Needed: 1,000 a year, to close an unused air port in the side of a robot coupling until an air tool is fitted.

- Port, measured inward from the 75 mm round outer wall: counterbore 7.2 mm across and 1.6 deep, then an M5 x 0.5 thread down to 7.2.
- A 2 mm air way crosses the thread 6.3 mm in.
- Pressure: up to 6 bar, about 12 N on the thread's section.
- Nothing may stand out of the wall, where hands and leads pass.
- It should come out with a simple tool, but not by chance.
- Indoor workshop air, some oil; the body round it is anodised aluminium.

Twelve newtons is nothing for an M5 thread, so ease of turning and a clean fine thread decide: brass C360, turned from 8 mm bar and nickel-plated.

The head is 7 mm across and 1.2 thick. It seats on the counterbore's floor with its face 0.4 mm below the wall. Under it a relief of 4.3 mm diameter, 1.5 long, lets the threading tool run out and the head seat fully. That leaves 3.3 mm of thread with its chamfer, about six turns at 0.5 pitch. The whole plug is 6 mm long.

Two blind holes, 1 mm across and 2.2 apart, take a pin spanner. They leave the rim whole, and fingers can't turn them. Low-strength threadlocker holds the plug and fills the thread against leaks, which a pressure test must confirm. The medium grade specified for the coupling's screws and screw plugs must change for this one, as it can take 1 N m or more to break loose: with the pins 2.2 mm apart that is over 450 N on each, enough to bend or snap a 1 mm pin.

The part in FreeCAD (millimetres):

```python
"""Upper plug."""

import math
import FreeCAD as App
import Part
from FreeCAD import Vector

SIDES = (-1, 1)
DRILL_POINT = 140


def spun(points):
    """A solid of revolution about Z through (radius, z) points."""
    outline = [Vector(r, 0, z) for r, z in points]
    face = Part.Face(Part.makePolygon(outline + outline[:1]))
    return face.revolve(Vector(0, 0, 0), Vector(0, 0, 1), 360)


PLUG_HEAD = 1.2
PLUG_RELIEF = 1.5
UPPER_PLUG = (7, 5, 0.5, 6)


def plug_outline(head, thread, pitch, length):
    """A flush screw plug with its face on z = 0, and a relief under the head."""
    r, root, relief = thread / 2, thread / 2 - 0.7 * pitch, PLUG_HEAD + PLUG_RELIEF
    return [(0, 0), (head / 2 - 0.2, 0), (head / 2, -0.2), (head / 2, -PLUG_HEAD), (root, -PLUG_HEAD), (root, -relief), (r, -relief),
            (r, 0.6 * pitch - length), (r - 0.6 * pitch, -length), (0, -length)]


def spanner_holes(r, d, depth=1.5):
    tip = depth + d / 2 / math.tan(math.radians(DRILL_POINT / 2))
    hole = spun([(0, 0), (d / 2, 0), (d / 2, -depth), (0, -tip)])
    return [hole.translated(Vector(s * r, 0, 0)) for s in SIDES]


UPPER_PLUG_HOLES = spanner_holes(1.1, 1)

plug = spun(plug_outline(*UPPER_PLUG))
for hole in UPPER_PLUG_HOLES:
    plug = plug.cut(hole)

result = plug
Part.show(result)
```
